Hinged foot of a drop-out fuse holder. Positions are (up, out from the insulator) from the pivot axis, closed, in mm.

- Hinge: open 12 mm pockets in ears 48 apart. Guards of 15 radius, 20 to 24 off centre, keep it captive until it hangs open. Stops at 170°: faces at 0 out, 15.5 to 24.5 below the axis.
- Holder: 6 mm pin at (47, 13) in a 15 mm slot; its flat back at 21 out, its catch at 14 out, 7.5 to 16 up. It folds 45°.
- Two contact fingers, 9 wide, 15 off centre, each press 70 N at (13, −16).
- Release lever: 18 wide, turns 70° on a 5 mm pin on the pivot axis; its heel lands 8.2 up.
- 5 mm link cable, clamped at (19, −33), facing down and 30° inward.
- Hook stick: 25 mm clear opening.
- Loads: 100 A, 8 kA faults; 90 to 145 N m knock at the stops (estimate).
- Outdoors. 20,000 yearly.

So many working faces on one small part call for investment casting; only holes and the thread are cut. CuAl10 bronze doesn't rust, and silver plating serves the current contacts.

The 11.4 mm pivots lie loosely in their pockets, which makes them a poor path for current. Two cams of 12 mm radius carry it to the fingers instead. The fingers press 13 mm above the pivots, so they also help it open: 140 N × 13 mm = 1.8 N m.

A 19 mm slot takes the release lever, and its end wall stops the heel. The lever's pin runs through 5.3 mm holes in the pivots.

Half collars of 14.7 mm radius run inside the guards. Each begins at a horn that meets the hinge's stop. At 145 N m and a 19 mm lever the two horns share about 7.6 kN, so drop tests must prove them.

The arm is 14 mm wide and ends in the toggle eye. Its opening, about 28 mm clear, takes the stick. A 13 mm deep boss holds the M8 cable bolt.

The model, in CadQuery:

```python
"""Trunnion, closed. From the pivot axis, x runs down, y across and z out from the insulator.

The flipper is the release lever, and the ferrule is the holder's lower end.
"""

from math import asin, cos, degrees, radians, sin, sqrt
import cadquery as cq


def turned(point, angle, about=(0, 0)):
    """A point given from `about`, after turning the way the holder opens."""
    c, s = cos(radians(angle)), sin(radians(angle))
    return about[0] + point[0] * c + point[1] * s, about[1] - point[0] * s + point[1] * c


CORNER = 3
SWING = 170
FOLD = 45
FLIP = 70
PIVOT_D = 11.4
EAR_Y = 24
CAST_R, BLEND_R = 0.8, 0.5  # inside corners of the castings
CAM, CAM_R, CAM_Y = (-13, -4), 12, 19  # the cams load the lower contact's fingers, which urge them open
COLLAR_R = 14.7
COLLAR_END, HORN_ANGLE = 12, 30  # degrees; each collar starts at a horn, which meets the stop
TOGGLE, EYE_R, TRUNNION_W, PIVOTS_L, PLAY = (-47, 13), 7.5, 14, 63, 0.5
TOGGLE_HOLE = 6.1
RUNNING_HOLE = 5.3
LUG_R = 7.5
BACK_Z = TOGGLE[1] + EYE_R + PLAY  # the ferrule's back stops the toggle both ways
CATCH_Z = 14
FLIPPER_W = 18
HUB_R = 7.5
WEB_X = 7.5
HEEL_Z = -11.5
ANVIL_X = turned((WEB_X, HEEL_Z), FLIP)[0]  # where the flipper's heel lands
STUD = (-19, -33)
STUD_ANGLE = 30
STUD_BOSS_D = 18
STUD_BOSS_L = 13
STUD_D = 8
CHAMFER = 1
STUD_SEAT = cq.Plane(
    origin=(STUD[0], 0, STUD[1]),
    xDir=(-sin(radians(STUD_ANGLE)), 0, -cos(radians(STUD_ANGLE))),
    normal=(cos(radians(STUD_ANGLE)), 0, -sin(radians(STUD_ANGLE))),
)
drilled = True


def across(width):
    """A workplane for profiles that are extruded by `width`, centred on the part."""
    return cq.Workplane("XZ", origin=(0, width / 2, 0))


def disc(radius, width, centre=(0, 0)):
    return across(width).moveTo(*centre).circle(radius).extrude(width)


def joined(body, part, radius):
    """The two in one, with a fillet along the edges where they meet."""
    whole = body.union(part)
    old = cq.Compound.makeCompound(body.edges().vals() + part.edges().vals())
    seam = [
        edge for edge in whole.edges().vals()
        if old.distance(cq.Vertex.makeVertex(*edge.positionAt(0.5).toTuple())) > 1e-3
    ]
    return whole.newObject(seam).fillet(radius)


def collar_and_horn(width):
    reach = (3 * CAM_R, 0)
    horn = (
        across(width)
        .polyline([(0, 0), turned(reach, -SWING), turned(reach, -SWING - HORN_ANGLE)])
        .close()
        .extrude(width)
        .intersect(disc(CAM_R, width, CAM))
    )
    # the collar's end is rounded, and leads in under the guard
    inset = COLLAR_R - CORNER
    lead = COLLAR_END - degrees(asin(CORNER / inset))
    centre = turned((inset, 0), -lead)
    collar = (
        across(width)
        .moveTo(0, 0)
        .lineTo(*turned((sqrt(inset**2 - CORNER**2), 0), -COLLAR_END))
        .threePointArc(
            turned((CORNER, 0), -(COLLAR_END + 90 + lead) / 2, centre),
            turned((COLLAR_R, 0), -lead),
        )
        .threePointArc((0, -COLLAR_R), turned((COLLAR_R, 0), -SWING))
        .close()
        .extrude(width)
    )
    return collar.union(horn)


heel = turned((-LUG_R + PLAY, EYE_R + PLAY), -FOLD, TOGGLE)  # meets the ferrule when the toggle has folded
corner, toe, inner, root = (
    turned(p, STUD_ANGLE, STUD)
    for p in ((0, -13), (0, 16), (-STUD_BOSS_L, -9), (-STUD_BOSS_L, 16))
)

# cams
cams = (
    collar_and_horn(2 * CAM_Y)
    .union(disc(HUB_R, 2 * CAM_Y))
    .union(disc(CAM_R, 2 * CAM_Y, CAM))
)

window = (
    across(TRUNNION_W)
    .polyline([inner, root, (-34, 4), (-54, 9)])
    .threePointArc((-50.5, -22), inner)
    .close()
    .extrude(TRUNNION_W)
    .edges(
        cq.selectors.NearestToPointSelector((root[0], 0, root[1]))
        + cq.selectors.NearestToPointSelector((-34, 0, 4))
    )
    .fillet(3)
)
web = (
    across(TRUNNION_W)
    .polyline([
        corner, toe, (CAM_R, toe[1]), (CAM_R, CATCH_Z - 1), (-17, CATCH_Z - 1),
        (-25, BACK_Z), (-29, BACK_Z), (-41, BACK_Z - 3), (TOGGLE[0] - 4, BACK_Z - 3), heel,
    ])
    .threePointArc((-54, -24), corner)
    .close()
    .extrude(TRUNNION_W)
    .cut(window)
    .union(disc(EYE_R, TRUNNION_W, TOGGLE))
)

trunnion = joined(cams, web, CAST_R)
trunnion = joined(trunnion, disc(PIVOT_D / 2, PIVOTS_L), CAST_R)
# collars and horns run between the ears
trunnion = joined(trunnion, collar_and_horn(2 * (EAR_Y - PLAY)), BLEND_R)

# room for the flipper
trunnion = trunnion.cut(
    cq.Workplane("XY")
    .box(2 * CAM_R, FLIPPER_W + 2 * PLAY, 4 * CAM_R)
    .edges("|Z")
    .fillet(BLEND_R)
    .translate((ANVIL_X + CAM_R, 0, 0))
)

trunnion = trunnion.union(
    cq.Workplane(STUD_SEAT).circle(STUD_BOSS_D / 2).extrude(-STUD_BOSS_L)
)
if drilled:
    trunnion = (
        trunnion.copyWorkplane(cq.Workplane(STUD_SEAT))
        .pushPoints([(0, 0)])
        .cskHole(STUD_D, STUD_D + 2 * CHAMFER, 90, depth=STUD_BOSS_L)
    )
    for place, d in ((0, 0), RUNNING_HOLE), (TOGGLE, TOGGLE_HOLE):
        trunnion = trunnion.cut(disc(d / 2, PIVOTS_L + 2, place))

result = trunnion
```
